This wall closes the back of a demolition robot's turret and carries the oil cooler. X runs rearward from the slew axis, Y to the right, Z up from the ground.

It stands on the deck at Z 600, and a top cap sits on it at Z 1137. The deck's rear edge is at X 775, with 45 degree corners that start at Y ±405. The turret's sides are at Y ±520. Hoods end at X 558, and side skirts fill the sides below Z 697 as far back as X 646.

Fixings (Y, Z):
- M12 into ballast: (−350, −130 and 90; 660), (±355; 1080).
- Cooler, M8: (−288 and 128; 780 and 1060). Its core is 400 × 380, centred at (−80, 920).
- Switch handle, 22 mm: (−363, 970).
- Motor fan: behind (296, 800).

On the sides (X, Z): M10 at (590, 716), both; radio receiver, M6, right only, at (608, 985 and 1075).

Falling rubble hits it.

One piece can close the back, both corners and the sides, so the wall is a single 6 mm S355 sheet, laser-cut and bent. Four 45 degree bends with an inside radius of 14 mm follow the deck's edge. The bends stiffen it and leave no corner seams to weld.

The two wings reach forward to X 562, which leaves 4 mm to the hoods. Below Z 697 they are cut back to X 648, so they pass behind the skirts.

Air gets through 56 slots of 86 × 18 mm. Of these, 44 lie over the cooler and open about 660 cm², or 43% of its core. The other twelve serve the motor's fan. Narrow slots keep large rubble out, where one big opening would not.

All the fixing holes are clearance holes cut in the flat: 13.5 mm for M12, 11 for M10, 9 for M8 and 6.6 for M6. The switch handle gets 22.5 mm.

The model, in CadQuery:

```python
"""Rear wall."""

import math
import cadquery as cq


def grid(xs, ys):
    return [(x, y) for x in xs for y in ys]


CLEAR = {4: 4.5, 5: 5.5, 6: 6.6, 8: 9, 10: 11, 12: 13.5, 16: 17.5}  # ISO 273 medium
CHASSIS_HIGH = 430
CHASSIS_TOP_T = 20
SEAT_T = 40
UPPER_SEAT_T = 15
RING_Z = CHASSIS_HIGH + CHASSIS_TOP_T + SEAT_T
RING_H = 75
DECK_Z, DECK_T = RING_Z + RING_H + UPPER_SEAT_T, 20
FLOOR = DECK_Z + DECK_T
TURRET_HALF, TURRET_REAR, REAR_CORNER = 520, 775, 115
SILL_Z = 697
SKIRT_END = 646
REAR_T = 6
REAR_FRONT = 562
REAR_HIGH = 1137
GRILLE = grid((-230, -130, -30, 70), range(760, 1090, 32)) + grid((235, 335), range(720, 890, 32))  # for cooler and motor
REAR_BOLTS = grid((-350, -130, 90), (660,)) + grid((-355, 355), (1080,))
WING_BOLT = (590, 716)
TANK_Y = (-295, 118)
COOLER_AT = (-80, 920)
COOLER_BOLTS = grid((-208, 208), (-140, 140))
BOX_AT = (404, 970)
BOX_PLATE_T = 6
BOX_MOUNT_H = 20
BOX_RAIL_T = 12
RECEIVER_AT = (608, 1030)
RECEIVER_BOLTS = grid((-45, 45), (0,))
SWITCH_SHAFT_DEPTH = 30
MAIN_SWITCH_AT = (TANK_Y[0] - BOX_RAIL_T - BOX_MOUNT_H - BOX_PLATE_T - SWITCH_SHAFT_DEPTH, BOX_AT[1])


def rear_block(inset, radius):
    """The full block behind the front edge, set in from the outside of the wall, with rounded corners."""
    shift = inset * math.tan(math.radians(45 / 2))
    side = TURRET_HALF - inset
    half = [
        (REAR_FRONT, -side),
        (TURRET_REAR - REAR_CORNER - shift, -side),
        (TURRET_REAR - inset, REAR_CORNER - TURRET_HALF + shift),
    ]
    return (
        cq.Workplane("XY", origin=(0, 0, FLOOR))
        .polyline(half + [(x, -y) for x, y in reversed(half)])
        .close()
        .extrude(REAR_HIGH - FLOOR)
        .edges("|Z and (not <X)")
        .fillet(radius)
    )


wall = rear_block(0, 14 + REAR_T).cut(rear_block(REAR_T, 14))

skirt = cq.Workplane("XY", origin=(0, 0, FLOOR)).box(
    SKIRT_END + 2, 2 * TURRET_HALF, SILL_Z - FLOOR, centered=(False, True, False)
)
wall = wall.cut(skirt)

rear = cq.Workplane("YZ", origin=(TURRET_REAR - REAR_T, 0, 0))
wall = wall.cut(rear.pushPoints(GRILLE).rect(86, 18).extrude(REAR_T).edges("|X").fillet(8))

cooler_spots = [(COOLER_AT[0] + x, COOLER_AT[1] + y) for x, y in COOLER_BOLTS]
for spots, d in ((REAR_BOLTS, CLEAR[12]), ([MAIN_SWITCH_AT], 22.5), (cooler_spots, CLEAR[8])):
    wall = wall.cut(rear.pushPoints(spots).circle(d / 2).extrude(REAR_T))

wall = wall.cut(
    cq.Workplane("XZ").pushPoints([WING_BOLT]).circle(CLEAR[10] / 2).extrude(TURRET_HALF, both=True)
)

receiver_spots = [(RECEIVER_AT[0] - y, RECEIVER_AT[1] + x) for x, y in RECEIVER_BOLTS]
wall = wall.cut(
    cq.Workplane("XZ", origin=(0, TURRET_HALF, 0))
    .pushPoints(receiver_spots)
    .circle(CLEAR[6] / 2)
    .extrude(TURRET_HALF)
)

result = wall
```
